At the end of a robot arm, this head joins the last joint's torque sensor to the tool. From the wrist's end face, z = 0, the sensor's rim fills 82.88 mm diameter up to z = 25.5 mm, with 13 radial M3 threads at z = 6.5 mm, every 24° from 36°, and a 3 mm pin standing 3.2 mm out at 0°, z = 3.5 mm. A rubber band needs a 90 mm land up to z = 22 mm; the wrist is 94 mm across. The tool face, at z = 72.5 mm, follows ISO 9409-1-50-4-M6. A socket (90°, z = 52 mm) and a push button (270°, z = 42 mm) have M10 × 0.75 threads and flanges up to 13 mm. A calibration fixture finds the joint's zero by a 5 mm blind hole, 1 mm deep, at 270°, z = 28 mm. Inside, a 58 mm circuit board hangs on three M3 posts on a 48 mm circle. It carries 7 kg and 104 N m about its axis, in splashes; 400 a year.

Sensor bore and tool pilot must share one axis, and nearly every face is round, so I turn the head from 6061-T6 bar. A casting would need the same turning afterwards.

An 83 mm bore takes the sensor's rim. The lip round it is 3.5 mm thick, countersunk for the 13 screws and notched for the pin. Beyond the sensor the bore narrows to 80 mm, which leaves a 7 mm wall and room for the board.

The floor is 14 mm thick. The M6 holes end 2.9 mm short of the inside, so no dirt gets in through them, and the 31.5 mm recess still leaves 8 mm. The 63 mm pilot stands 4 mm high.

Socket and button sit in milled pockets 3 and 2 mm deep, which give their flanges flat seats and leave 4 and 5 mm of wall for their threads. The outer edge has a 6 mm radius, kinder to a hand that it meets.

The part in build123d (millimetres):

```python
"""Tool head."""

import math
from types import SimpleNamespace as Sizes
from build123d import *

SHOULDER_HEIGHT, UPPER_ARM_LENGTH, FOREARM_LENGTH, WRIST_LENGTH = 404, 437.5, 412.5, 275.5
METRIC = {
    2: Sizes(head=3.8, pitch=0.4, clear=2.4, key=1.5),
    2.5: Sizes(head=4.5, pitch=0.45, clear=2.9, key=2),
    3: Sizes(head=5.5, pitch=0.5, clear=3.4, key=2.5),
    4: Sizes(head=7, pitch=0.7, clear=4.5, key=3),
    5: Sizes(head=8.5, pitch=0.8, clear=5.5, key=4),
    6: Sizes(head=10, pitch=1, clear=6.6, key=5),
    8: Sizes(head=13, pitch=1.25, clear=9, key=6),
}
SINK = 2.24  # ISO 10642 head, in diameters
SUNK = 0.2  # countersunk heads lie so far under a round face
SLIP = 0.04
LEAD = 0.5  # lead-in chamfers


def circle_of(pcd, count, m, length=0, first=0.0):
    """A screw circle: its diameter, thread, screw length and the angles of its screws."""
    return Sizes(pcd=pcd, m=m, length=length, angles=[first + 360 * k / count for k in range(count)])


PILOT_END = -20
LIP_START = 1
LIP_WALL = 3.5
BAND_THICK = 2
RIM_SCREW_Z, RIM_GAP = 6.5, 36  # no screw stands nearer than this angle to the pin's notch
KEY_DEPTH = 5.5
KEY_ANGLE = 0
SLOT = 3.175
SKIRT = 3
REAR_FLANGE = 1.5
SHIELD_PLUG = 8
SHIELD_FLOOR = 5.5
SHIELD_DISH = 4  # the shield's floor, with the rear bearing, reaches so far in under the windings
BALL_WIDTH, BRAKE_LENGTH, ENCODER_LENGTH = 7, 12, 8
RETAINER = Sizes(thick=1, groove=1.1, depth=0.8, ledge=2, gap=8)  # the front bearing lies between this ring and a web, which take the gear's thrust both ways
FRONT_PLAY = 0.1
WEB = 1.5
SEAL_GAP = 0.2
FLAT_DEPTH = 1.5
RING_SHOULDER = 0.8
PILLAR = (7, 13)
POSTS = circle_of(62, 3, 3, 6)
GEAR_EFFICIENCY = 0.7
SHORT_POST = 5
ANCHOR = Sizes(posts=circle_of(40, 2, 3, first=135), thick=1.52, ring=19, arm=6.4, eye=9, peg=4, peg_at=32)  # its arms pass between the sensor's screws


def drive(**sizes):
    """The sizes of one drive, with the diameters and stations that follow from them."""
    s = Sizes(**sizes)
    s.r, s.rated = s.skin / 2, min(int(s.motor_torque * s.ratio * GEAR_EFFICIENCY), s.gear_rated)
    s.lip = s.skin - 2 * BAND_THICK
    s.rim, s.rim_bore = s.lip - 2 * LIP_WALL, s.spline + 4
    s.counterbore, s.flange, s.pilot = s.skin - 5.6, s.skin - 6.4, s.spline + 6
    s.body, s.can = s.pilot - 0.4, s.stator + 5.6
    s.roller, s.register, s.cup_room = s.spline + 2, s.spline - 1, round(s.teeth + 3)
    s.nose, s.hub = s.sensor_screws.pcd + s.sensor_screws.m + 3, s.sensor_screws.pcd + s.sensor_screws.m + 8
    s.bore, s.sensor_bore, s.joint_ring = s.tube - 2.5, s.tube - 2, s.shaft_bore + 7
    s.clamp = s.cup_screws.pcd + METRIC[s.cup_screws.m].head + 1
    s.brake_seat, s.ring_seat, s.tube_seat = s.rear_ball[0] - 1, s.rear_ball[0] - 2, s.tube - RING_SHOULDER
    s.flats = s.brake_seat - 2 * FLAT_DEPTH
    s.lead_circle, s.reader_circle, s.winding_room = s.stator - 8, s.motor_ring + 9, s.stator - 2 * s.stack_rim + 2
    s.gear_seal = round((s.cup_room + s.gear_screws.pcd - METRIC[s.gear_screws.m].clear) / 2)
    s.flange_dowel_angle = 180 + 180 / len(s.flange_screws.angles)
    s.roller_top = s.seat + s.roller_width
    s.nose_top, s.plate_under = s.roller_top + 2.5, s.roller_top + 1.5
    s.sensor_top = s.plate_under + s.plate
    s.cup_face = s.seat - 1
    s.clamp_top = s.cup_face - s.boss_height
    s.spline_top = s.cup_face - s.cup
    s.spline_end = s.spline_top - s.spline_width
    s.shaft_top, s.seal_top = s.spline_end - 0.5, s.spline_end - 1
    s.ball_top = s.seal_top - s.rotor_seal[2] - SEAL_GAP - RETAINER.thick
    s.web_top = s.ball_top - BALL_WIDTH - FRONT_PLAY
    s.web_end, s.land_end = s.web_top - WEB, s.shaft_top - s.tube_seal[2] - 1
    s.pilot_end = max(PILOT_END, s.spline_top - SKIRT)
    s.anchor_top = s.sensor_top + SHORT_POST + ANCHOR.thick
    s.wall_end = s.spline_end - s.wall
    s.winding_top = s.wall_end - 1
    s.stack_top = s.winding_top - (s.winding - s.stack) / 2
    s.shield_top = s.winding_top - s.winding - 1.5
    s.shield_end = s.shield_top - SHIELD_PLUG - REAR_FLANGE
    s.floor_top, s.rear_boss = s.shield_top + SHIELD_DISH, min(s.rear_ball[1] + 5, s.rotor - 1)
    s.boss_top, s.rear_ball_top = s.floor_top + 3, s.floor_top + 3.5
    s.disc_start = s.rear_ball_top - BALL_WIDTH - 0.5
    s.brake_top = s.floor_top - SHIELD_FLOOR
    s.brake_end = s.brake_top - BRAKE_LENGTH
    s.shaft_end, s.tube_end = s.brake_end - 4, s.brake_end - ENCODER_LENGTH
    s.posts_on_brake = s.brake > POSTS.pcd
    s.joint_ring_top, s.heat_plate_top = s.shaft_end - 0.7, s.shield_end - PILLAR[1]
    s.post_foot, s.post = (s.brake_end, 14) if s.posts_on_brake else (s.shield_end, 18)
    s.board_top = s.post_foot - s.post
    return s


LARGE = drive(
    name="Large", skin=138, seat=-5, wall=12.5, plate=12, spoke=5, tube=25, shaft_bore=27, rim_m=4, rim_screw=10, rim_step=18,
    gear=32, ratio=160, gear_rated=178, gear_peak=484, spline=110, spline_width=14, teeth=81.28, cup=23.8, boss=52, boss_height=6, boss_bore=26,
    roller_width=19, roller_pitch=80, front_ball=(50, 65), rear_ball=(40, 52), tube_ball=(37, 7), rotor_seal=(55, 65, 5), tube_seal=(25, 32, 4),
    stator=100, stack=22, winding=34, air=75, rotor=62, stack_rim=2.5, slots=24, poles=28, motor_torque=1.75, amps=11.8, rpm=2400,
    brake=76, brake_torque=2.3, motor_ring=53, pillar_circle=84,
    gear_screws=circle_of(100, 12, 5, 60), cup_screws=circle_of(40, 8, 8, 20), sensor_screws=circle_of(62, 8, 6, 18, 22.5),
    flange_screws=circle_of(124, 12, 4, 12), wave_screws=circle_of(43, 4, 3, 20), brake_screws=circle_of(69, 3, 3, 16, 60),
    grams=dict(outer_ring=605, inner_ring=700, spline=445, flexspline=160, wave=248, stack=374, windings=288, rotor=205, brake=234, brake_disc=31))
MEDIUM = drive(
    name="Medium", skin=110, seat=9, wall=11, plate=10, spoke=4, tube=17, shaft_bore=22, rim_m=4, rim_screw=8, rim_step=24,
    gear=25, ratio=160, gear_rated=87, gear_peak=229, spline=85, spline_width=10, teeth=63.5, cup=21.8, boss=40, boss_height=4.5, boss_bore=20,
    roller_width=15.5, roller_pitch=60, front_ball=(45, 58), rear_ball=(30, 42), tube_ball=(26, 5), rotor_seal=(50, 58, 4), tube_seal=(17, 25, 3),
    stator=85, stack=17, winding=28, air=63, rotor=51, stack_rim=2.2, slots=18, poles=20, motor_torque=0.85, amps=7.5, rpm=3200,
    brake=67, brake_torque=1.2, motor_ring=44, pillar_circle=77,
    gear_screws=circle_of(75, 12, 4, 50), cup_screws=circle_of(30, 8, 6, 16), sensor_screws=circle_of(45, 8, 5, 16, 22.5),
    flange_screws=circle_of(97, 12, 3, 10), wave_screws=circle_of(38, 4, 2.5, 16), brake_screws=circle_of(57, 3, 3, 16, 60),
    grams=dict(outer_ring=305, inner_ring=330, spline=190, flexspline=75, wave=118, stack=214, windings=184, rotor=125, brake=189, brake_disc=22))
SMALL = drive(
    name="Small", skin=94, seat=2, wall=9.5, plate=8, spoke=3, tube=15, shaft_bore=17, rim_m=3, rim_screw=8, rim_step=24,
    gear=20, ratio=160, gear_rated=52, gear_peak=120, spline=70, spline_width=7.5, teeth=50.8, cup=21.3, boss=32, boss_height=4, boss_bore=16,
    roller_width=14, roller_pitch=50, front_ball=(35, 47), rear_ball=(25, 37), tube_ball=(24, 5), rotor_seal=(40, 47, 4), tube_seal=(15, 21, 3),
    stator=70, stack=15, winding=25, air=51, rotor=40, stack_rim=2, slots=18, poles=20, motor_torque=0.47, amps=4.2, rpm=3200,
    brake=52, brake_torque=0.5, motor_ring=38, pillar_circle=63,
    gear_screws=circle_of(62, 12, 3, 45), cup_screws=circle_of(24, 8, 5, 14), sensor_screws=circle_of(37, 8, 4, 12, 22.5),
    flange_screws=circle_of(82, 8, 3, 10), wave_screws=circle_of(30, 4, 2.5, 12), brake_screws=circle_of(45, 3, 3, 16, 60),
    grams=dict(outer_ring=185, inner_ring=215, spline=100, flexspline=42, wave=68, stack=132, windings=108, rotor=77, brake=102, brake_disc=14))
DRIVES = (LARGE, LARGE, MEDIUM, MEDIUM, SMALL, SMALL, SMALL)
BANDS = (27, 12, 12, 12, 12, 12, 22)  # width of the dark band at each axis
MARK, MARK_DEPTH = 5, 1  # blind holes for the calibration fixture
ZERO_ANGLES, ZERO_BEFORE, ZERO_BEYOND = (90, 280, 90, 240, 270, 90, 270), 14, 6  # a pair of them across each joint's band is in line at that axis's zero
SHOULDER = Sizes(
    axis=1, end=198 - SHOULDER_HEIGHT, face=12, tip=-139, dome=57, crown=None, blend=40, cover=100, mark=None,
    limb=[(-150, -69, 69, 69), (-119, -71, 69, 69), (-90, -88, 0, 50), (-50, -104, -15, 56), (0, -114, -15, 56)],
    guides=[(69, -160, -69, -165), (55, -115, -71, -135), (20, -96, -80, -105), (0, -84, -108, -62), (-2, -77, -139, -5), (1, -72, -115, 55), (7, -69, -50, 69)])
UPPER_ARM = Sizes(
    axis=2, end=267, face=SHOULDER.face, tip=121, dome=None, crown=300, blend=16, cover=96, mark=None,
    limb=[(0, 50, 129, 55), (73, 31, 110, 54), (132, -54, 65, 55), (164, -55, 55, 55)],
    guides=[(17, 69, 60, -69), (22, 70, 110, -62), (25, 72, 121, 0), (23, 76, 112, 62), (-5, 96, 90, 102), (-45, 132, 64, 140), (-55, 180, 55, 180)])
ELBOW = Sizes(
    axis=3, end=UPPER_ARM.end - UPPER_ARM_LENGTH, face=8, tip=-118, dome=46, crown=None, blend=40, cover=84, mark=None,
    limb=[(-138, -55, 55, 55), (-112, -58, 55, 55), (-72, -65, 2, 45), (0, -74, -6, 43)],
    guides=[(55, -135, -57, -135), (42, -102, -61, -108), (14, -80, -65, -82), (1, -67, -85, -55), (-1, -61, -118, -5), (1, -57, -100, 45), (5, -55, -45, 55)])
REAR_FOREARM = Sizes(
    axis=4, end=207, face=ELBOW.face, tip=103, dome=None, crown=300, blend=16, cover=78, mark=None,
    limb=[(0, 50, 111, 43), (60, 27, 104, 45), (99, -47, 66, 47), (140, -47, 47, 47)],
    guides=[(12, 55, 50, -55), (17, 56, 95, -50), (20, 58, 103, 0), (18, 62, 97, 55), (-8, 77, 82, 85), (-40, 104, 62, 112), (-47, 150, 47, 150)])
FRONT_FOREARM = Sizes(
    axis=5, end=REAR_FOREARM.end - FOREARM_LENGTH, face=19, tip=-114, dome=41, crown=None, blend=36, cover=79, mark=(0, -168, 90),
    limb=[(-170, -47, 47, 47), (-100, -47, 47, 47), (-58, -80, 10, 36), (0, -90, 4, 36)],
    guides=[(47, -130, -47, -135), (40, -95, -52, -105), (20, -70, -68, -78), (9, -58, -90, -48), (8, -52, -114, -3), (11, -48, -98, 40), (16, -47, -40, 47)])
WRIST = Sizes(
    axis=6, end=203, face=FRONT_FOREARM.face, tip=87, dome=None, crown=400, blend=16, cover=66, mark=(64, 0, 90),
    limb=[(0, 42, 95, 37), (52, 38, 83, 37), (86, -46, 54, 47), (122, -47, 47, 47)],
    guides=[(23, 47, 50, -47), (27, 47, 80, -42), (30, 47, 87, 0), (28, 50, 80, 48), (-3, 68, 66, 75), (-40, 90, 52, 100), (-47, 135, 47, 135)])
BUTTON = Sizes(thread=10, pitch=0.75, flange=12.5, face=2, cap=7.5, tail=11)
FLANGE_FACE = WRIST_LENGTH - WRIST.end
HEAD_END, HEAD_EDGE, HEAD_FLOOR = FLANGE_FACE - 4, 6, FLANGE_FACE - 14
TOOL_PILOT, TOOL_RECESS, TOOL_RECESS_DEPTH, TOOL_DOWEL, TOOL_SCREWS = 63, 31.5, 6, 6, circle_of(50, 4, 6, 12, 45)
TOOL_SOCKET = Sizes(z=52, angle=90, seat=SMALL.r - 3, pocket=(19, 15), mate=8, thread=10, pitch=0.75, flange=13, face=3, deep=7, tail=12)
TOOL_POSTS = circle_of(48, 3, 3, 6, 30)
GUIDE_BUTTON = Sizes(z=42, angle=270, seat=SMALL.r - 2, pocket=(15, 15))  # held down to lead the arm by hand
ADAPTER_FLOOR = 5.5


def broken(corners):
    """(radius, z) along a half section given as (diameter, z) or (diameter, z, chamfer)."""
    points, out = [Vector(c[0] / 2, c[1]) for c in corners], []
    for k, corner in enumerate(corners):
        here, beside = points[k], (points[k - 1], points[(k + 1) % len(points)])
        out += [here + (p - here).normalized() * corner[2] for p in beside] if len(corner) > 2 else [here]
    return [(p.X, p.Y) for p in out]


def section(corners):
    """That half section as a face on XZ, to revolve about Z."""
    return Face(Wire.make_polygon([(r, 0, z) for r, z in broken(corners)]))


def spun(corners):
    return Solid.revolve(section(corners), 360, Axis.Z)


def polar(pcd, angle):
    return pcd / 2 * math.cos(math.radians(angle)), pcd / 2 * math.sin(math.radians(angle))


def spots(circle):
    return [polar(circle.pcd, a) for a in circle.angles]


def from_above(points, z):
    """Places whose z points out of a face that looks up: holes and screws run toward their -z."""
    return [Pos(x, y, z) for x, y in points]


def from_below(points, z):
    return [Pos(x, y, z) * Rot(180, 0, 0) for x, y in points]


def from_around(d, z, angles):
    return [Rot(0, 0, a) * Pos(d / 2, 0, z) * Rot(0, 90, 0) for a in angles]


def point_of(d):
    """Length of a 118 degree drill point."""
    return d / 2 / math.tan(math.radians(59))


def tap_depths(m, engaged):
    """Thread and drill depth of a blind hole for a screw that enters so far."""
    pitch = METRIC[m].pitch
    thread = math.ceil((engaged + 1.5 * pitch) * 5) / 5
    return thread, math.ceil((thread + 1.5 * pitch + 0.05) * 5) / 5


def tapped(m, engaged):
    core, (thread, drill) = m - METRIC[m].pitch, tap_depths(m, engaged)
    return spun([(0, 0), (m, 0), (m, -thread), (core, -thread), (core, -drill), (0, -drill - point_of(core))])


def drilled(d, depth, above=0):
    return spun([(0, above), (d, above), (d, -depth), (0, -depth)])


def reamed(d, depth):
    """A blind dowel hole, with the drilled end that the reamer leaves."""
    return spun([(0, 0), (d, 0), (d, -depth), (d - 0.2, -depth), (d - 0.2, -depth - 0.6), (0, -depth - 0.6 - point_of(d - 0.2))])


def countersunk(m, depth, above=1.0):
    """For an ISO 10642 screw whose head's face lies at z = 0; the cone runs out above it."""
    head, clear = SINK * m, METRIC[m].clear
    return spun([(0, above), (head + 2 * above, above), (clear, (clear - head) / 2), (clear, -depth), (0, -depth)])


def cut(tool, places):
    """Subtracts a copy of the tool at each place from the part that is being built."""
    add([place * tool for place in places], mode=Mode.SUBTRACT)


def rim_angles(s):
    return range(KEY_ANGLE + RIM_GAP, KEY_ANGLE + 361 - RIM_GAP, s.rim_step)


def rim_screws(s):
    return from_around(s.lip - 2 * SUNK, RIM_SCREW_Z, rim_angles(s))


def key_slot(s):
    """Open notch in a lip, for the pin in the sensor's rim."""
    return Rot(0, 0, KEY_ANGLE) * Solid.make_box(LIP_WALL + 2, SLOT, KEY_DEPTH, Plane((s.rim / 2 - 1, -SLOT / 2, 0)))


def mark():
    return spun([(0, 1), (MARK, 1), (MARK, -MARK_DEPTH), (0, -MARK_DEPTH - point_of(MARK))])


def zero_mark(axis, turned):
    """In the drive's frame: the mark on the link that the axis turns, or on the one that holds its drive."""
    return from_around(DRIVES[axis - 1].skin, BANDS[axis - 1] + ZERO_BEYOND if turned else -ZERO_BEFORE, [ZERO_ANGLES[axis - 1]])[0]


SOCKET_PLACE = from_around(2 * TOOL_SOCKET.seat, TOOL_SOCKET.z, [TOOL_SOCKET.angle])[0]
BUTTON_PLACE = from_around(2 * GUIDE_BUTTON.seat, GUIDE_BUTTON.z, [GUIDE_BUTTON.angle])[0]
TOOL_DOWEL_SPOT = polar(TOOL_SCREWS.pcd, 0)


def tool_head_corners():
    s, band, room = SMALL, BANDS[-1], SMALL.skin - 14
    return [(0, FLANGE_FACE - TOOL_RECESS_DEPTH), (TOOL_RECESS, FLANGE_FACE - TOOL_RECESS_DEPTH), (TOOL_RECESS, FLANGE_FACE, LEAD), (TOOL_PILOT - SLIP, FLANGE_FACE, LEAD), (TOOL_PILOT - SLIP, HEAD_END),
            (s.skin, HEAD_END), (s.skin, band), (s.lip, band), (s.lip, LIP_START), (s.rim, LIP_START, LEAD), (s.rim, s.sensor_top), (room, s.sensor_top), (room, HEAD_FLOOR), (0, HEAD_FLOOR)]


with BuildPart() as head:
    revolve(section(tool_head_corners()), Axis.Z)
    fillet(head.edges().filter_by_position(Axis.Z, HEAD_END, HEAD_END).sort_by(SortBy.LENGTH)[-1], HEAD_EDGE)
    cut(countersunk(SMALL.rim_m, LIP_WALL + 1), rim_screws(SMALL))
    cut(key_slot(SMALL), [Location()])
    cut(mark(), [zero_mark(7, True)])
    cut(tapped(TOOL_SCREWS.m, TOOL_SCREWS.length - ADAPTER_FLOOR), from_above(spots(TOOL_SCREWS), FLANGE_FACE))
    cut(reamed(TOOL_DOWEL, TOOL_DOWEL + 0.5), from_above([TOOL_DOWEL_SPOT], FLANGE_FACE))
    cut(tapped(TOOL_POSTS.m, 6), from_below(spots(TOOL_POSTS), HEAD_FLOOR))
    for place, pocket, thread in ((SOCKET_PLACE, TOOL_SOCKET.pocket, TOOL_SOCKET.thread), (BUTTON_PLACE, GUIDE_BUTTON.pocket, BUTTON.thread)):
        with BuildSketch(Plane(place)):
            RectangleRounded(*pocket[::-1], 3.5)
        extrude(amount=5, mode=Mode.SUBTRACT)
        cut(drilled(thread, 6), [place])

result = head.part
```
